A robot's forearm hangs on its elbow by two links. The front one is driven by a servo; this part is the rear one, which only steadies the joint and must turn freely. Datum: the elbow axis, z up. On the axis stands a fixed brass sleeve, 4.5 mm outside and 5 mm long, held between two nuts. The forearm offers three M3 threaded posts with flat ends at (±12, -47) and (0, -59), all in one plane. That plane crosses the sleeve 1.3 mm from its inner end, and the link lies on the outer side of it. With the arm stretched forward and 50 g in the hand, the forearm pushes this link against the sleeve with 3.2 N along its length. The elbow turns through 180 degrees, at up to 430 degrees a second, dry and indoors. Fifty are needed each year.

At 3.2 N the sleeve presses on the hole with 3.2 / (4.5 x 3) = 0.24 MPa. That is low enough for acrylic to run dry on brass, so a separate bush would only add a part. The link is laser-cut from 3 mm sheet.

The hole is 4.7 mm, which gives 0.2 mm of running play. The sleeve is 2 mm longer than the plate is thick, so the nuts can be tightened hard without pinching the link.

The three posts all lie 12 mm from the point (0, -47). I therefore round the lower end about that point with an 18 mm radius, and every 3.2 mm post hole keeps 4.4 mm to the edge. The upper end has the same radius about the axis, which makes the link 83 x 36 mm. There is also a slot of 35.5 x 4.5 mm down the middle and a 3.2 mm hole 7 mm to either side of the axis.

CAD program (FreeCAD, mm):

```python
"""Rear elbow link, drawn flat: the elbow axis runs along z through the origin, and y is the brief's z."""

import FreeCAD as App
import Part
from FreeCAD import Vector

T = 3                                   # thickness of the sheet
M3_HOLE = 3.2
ROUND_HORN_BOLT = 7
SLEEVE_HOLE = 4.7
LINK_W, LINK_L, LINK_SPREAD = 36, 47, 12
LINK_SLOT = (12, 47.5, 4.5)             # from, to, width
LINK_POSTS = [(-LINK_SPREAD, -LINK_L), (LINK_SPREAD, -LINK_L), (0, -LINK_L - LINK_SPREAD)]


def both(x, y):
    return [(-x, y), (x, y)]


def slot(top, bottom, width):
    """A slot along y, T thick, with its end arcs centred at y = top and y = bottom."""
    r = width / 2
    edges = [
        Part.Arc(Vector(r, top, 0), Vector(0, top + r, 0), Vector(-r, top, 0)).toShape(),
        Part.LineSegment(Vector(-r, top, 0), Vector(-r, bottom, 0)).toShape(),
        Part.Arc(Vector(-r, bottom, 0), Vector(0, bottom - r, 0), Vector(r, bottom, 0)).toShape(),
        Part.LineSegment(Vector(r, bottom, 0), Vector(r, top, 0)).toShape(),
    ]
    return Part.Face(Part.Wire(edges)).extrude(Vector(0, 0, T))


def hole(x, y, diameter):
    return Part.makeCylinder(diameter / 2, T + 2, Vector(x, y, -1))


link = slot(0, -LINK_L, LINK_W)
start, end, width = LINK_SLOT
link = link.cut(slot(-start - width / 2, -end + width / 2, width))
for x, y in both(ROUND_HORN_BOLT, 0) + LINK_POSTS:
    link = link.cut(hole(x, y, M3_HOLE))
link = link.cut(hole(0, 0, SLEEVE_HOLE))

result = link
Part.show(result)
```
